Design the body tube of a small hand-held telescope. Positions run rearward from its front face.

- Mount: female M33 × 0.5 thread, engaging up to 5 mm; its 37.4 mm rear face seats there.
- Objective: 25.4 mm diameter, rear edge supported at 39.2 mm. A 25.3 mm spacer and an M27 × 0.5 retainer, occupying 7 to 10 mm, hold it from the front. The spacer wedges a 23.5 × 1 O-ring between the objective's front face and the bore, to seal it.
- Eye-lens carrier: enters from the front. Its 23 mm, four-start thread (lead 8 mm, 7 mm long) starts at 40 mm and travels 7.2 mm rearward to a stop. Its 19.92 mm stem runs on through a 19.5 × 1.5 O-ring.
- Focus ring: 26 mm bore, 28 mm front; stops inward at 40.5 mm and covers everything behind, with 20.8 mm of depth.
- An M2 × 2 plug closes a gas port, hidden under that ring.

Focus torque at the stops is 2 N·m. The inside must stay dry in rain. We need 500 a year.

The lens seat, focus thread and stem bore must share one axis, so I turn the barrel from 6061-T6 bar and bore them from the front in one chucking. It is then anodised black.

The objective's bore is 25.48 mm, with a lead-in for lens and seal. Its seat opens to 23.5 mm, so the carrier's 23 mm head can pass. Behind the focus thread a 2.6 mm relief ends at a lip at 54.2 mm: 40 + 7 + 7.2. That lip is the outward stop.

The O-ring groove is 22.5 mm in diameter. It leaves 1.29 mm for a 1.5 mm cord, a 14% squeeze. The gas port lies ahead of it, at 56 mm.

The neck is 25.7 mm outside, to clear the ring, and its thinnest wall is 1.1 mm. With friction ignored, 2 N·m on an 8 mm lead pushes with 1,570 N, or 18 MPa over 85 mm². Outside, a cone and a step lead to the 28 mm cylinder.

The part in CadQuery (millimetres):

```python
"""Barrel."""

from math import radians, tan
import cadquery as cq

EDGE, SEAM = 0.3, 0.2  # edge breaks
FINE, RELIEF = 0.5, 1.3  # pitch of the fixed threads and width of their reliefs
UNDER, OVER = 0.8, 0.2  # a relief's floor under an outside thread and over an inside one
GRUB_D = 2
LENS_PLAY = 0.08
LEAD_IN_L = 1.5
MOUTH_D = 28.5
HUB_D = 38
JOINT_D, JOINT_L = 33, 5  # thread between flange and barrel
OBJECTIVE_D = 25.4
STROKE_IN, STROKE_OUT = 4.6, 2.6  # from 0 dioptres
STROKE = STROKE_IN + STROKE_OUT
FOCUS_D, FOCUS_CORE, FOCUS_PITCH, FOCUS_STARTS = 23, 21.6, 2, 4  # stub trapezoidal focus thread
FOCUS_TIP, FOCUS_ANGLE, FOCUS_CLEAR = 0.78, 30, 0.3  # groove's floor, flanks, room at the crests
FOCUS_LEAD = FOCUS_PITCH * FOCUS_STARTS
FOCUS_L, FOCUS_RUNOUT = 7, 2.6  # length of the carrier's thread, and run-out of the barrel's
RETAINER_D = 27
RETAINER_L = 3
RETAINER_Z = 7
RETAINER_TO = RETAINER_Z + RETAINER_L
CONE_D, CONE_END, BEVEL_D, BEVEL_END = 33.4, 11.5, 32, 12.8  # the cone ends in a bevelled shoulder
STEP_D, STEP_END, BARREL_D, SHOULDER_Z = 29.2, 19, 28, 40.5
SKIRT_BORE = 26  # the neck lies under the dioptre ring's skirt
NECK_D = SKIRT_BORE - 0.3
MOUTH_DEPTH = 5.5
CELL_D, SEAT_D, SEAT_Z, NUT_Z = OBJECTIVE_D + LENS_PLAY, 23.5, 39.2, 40  # objective's bore and seat
LIP_Z = NUT_Z + FOCUS_L + STROKE  # the carrier's outer stop
LIP_D, SEAL_D, MOVING_CORD, MOVING_SEAL_BORE = 20.4, 20, 1.5, 19.5
PURGE_Z = LIP_Z + 1.8
BARREL_SEAL_GROOVE = (MOVING_SEAL_BORE + 2 * MOVING_CORD, PURGE_Z + 2, 2)
BARREL_L = BARREL_SEAL_GROOVE[1] + 3
BARREL_JOINT_RELIEF = (JOINT_D - UNDER, JOINT_L - RELIEF, RELIEF)
BARREL_RETAINER_RELIEF = (RETAINER_D + OVER, RETAINER_TO, RELIEF)
BARREL_RUNOUT = (SEAT_D, LIP_Z - FOCUS_RUNOUT, FOCUS_RUNOUT)
BARREL_HELIX = (FOCUS_D + FOCUS_CLEAR, FOCUS_CORE, NUT_Z - 1, BARREL_RUNOUT[1] + 1)  # floor, crest, from, to
BARREL_FRONT_OUT = [(JOINT_D - 2 * EDGE, 0), (JOINT_D, EDGE), (JOINT_D, JOINT_L), (HUB_D - 2 * SEAM, JOINT_L)]
BARREL_REAR_OUT = [(HUB_D - 2 * SEAM, JOINT_L + EDGE), (CONE_D, CONE_END), (BEVEL_D, BEVEL_END), (STEP_D, BEVEL_END),
                   (STEP_D, STEP_END), (BARREL_D, STEP_END + EDGE), (BARREL_D, SHOULDER_Z - SEAM),
                   (BARREL_D - 2 * SEAM, SHOULDER_Z), (NECK_D, SHOULDER_Z), (NECK_D, BARREL_L - EDGE),
                   (NECK_D - 2 * EDGE, BARREL_L)]
BARREL_IN = [(MOUTH_D + 2 * SEAM, 0), (MOUTH_D, SEAM), (MOUTH_D, MOUTH_DEPTH), (RETAINER_D, MOUTH_DEPTH),
             (RETAINER_D, RETAINER_TO), (RETAINER_D - FINE, RETAINER_TO + RELIEF),
             (CELL_D, RETAINER_TO + RELIEF + LEAD_IN_L),  # lead-in for the lens and its seal
             (CELL_D, SEAT_Z), (SEAT_D, SEAT_Z), (SEAT_D, NUT_Z - EDGE), (FOCUS_CORE + 2 * EDGE, NUT_Z - EDGE),
             (FOCUS_CORE, NUT_Z), (FOCUS_CORE, LIP_Z), (LIP_D, LIP_Z), (LIP_D, PURGE_Z + 0.8), (SEAL_D, PURGE_Z + 1.2),
             (SEAL_D, BARREL_L)]


def turned(outside, inside, grooves=(), inner_grooves=()):
    """A turned piece, less its grooves."""
    piece = (cq.Workplane("XZ").polyline([(d / 2, z) for d, z in outside + inside[::-1]]).close()
             .revolve(360, (0, 0, 0), (0, 1, 0)))
    for d, z, width in grooves:
        piece = piece.cut(cq.Workplane("XY", origin=(0, 0, z)).circle(d).circle(d / 2).extrude(width))
    for d, z, width in inner_grooves:
        piece = piece.cut(cq.Workplane("XY", origin=(0, 0, z)).circle(d / 2).extrude(width))
    return piece


def focus_grooves(floor_d, crest_d, z0, z1):
    """The grooves of the right-hand focus thread, each in two lengths of less than a turn."""
    depth = 1.2 * (crest_d - floor_d) / 2
    r, floor, mouth = floor_d / 2, FOCUS_TIP / 2, FOCUS_TIP / 2 + abs(depth) * tan(radians(FOCUS_ANGLE / 2))
    helix = cq.Wire.makeHelix(FOCUS_LEAD, (z1 - z0) / 2, r)
    groove = (cq.Workplane("XZ")
              .polyline([(r, -floor), (r + depth, -mouth), (r + depth, mouth), (r, floor)]).close()
              .sweep(cq.Workplane(obj=helix), isFrenet=True))
    return [groove.val().moved(cq.Location((0, 0, z), (0, 0, 1), 360 * (z / FOCUS_LEAD + k / FOCUS_STARTS)))
            for z in (z0, (z0 + z1) / 2) for k in range(FOCUS_STARTS)]


barrel = turned(BARREL_FRONT_OUT + BARREL_REAR_OUT, BARREL_IN, [BARREL_JOINT_RELIEF],
                [BARREL_RETAINER_RELIEF, BARREL_RUNOUT, BARREL_SEAL_GROOVE])
# the tolerance lets the two lengths of each groove meet without a film between them
barrel = cq.Workplane(obj=barrel.val().cut(*focus_grooves(*BARREL_HELIX), tol=1e-3))
barrel = barrel.cut(cq.Workplane("YZ", origin=(0, 0, PURGE_Z)).circle(GRUB_D / 2).extrude(NECK_D))

result = barrel
```
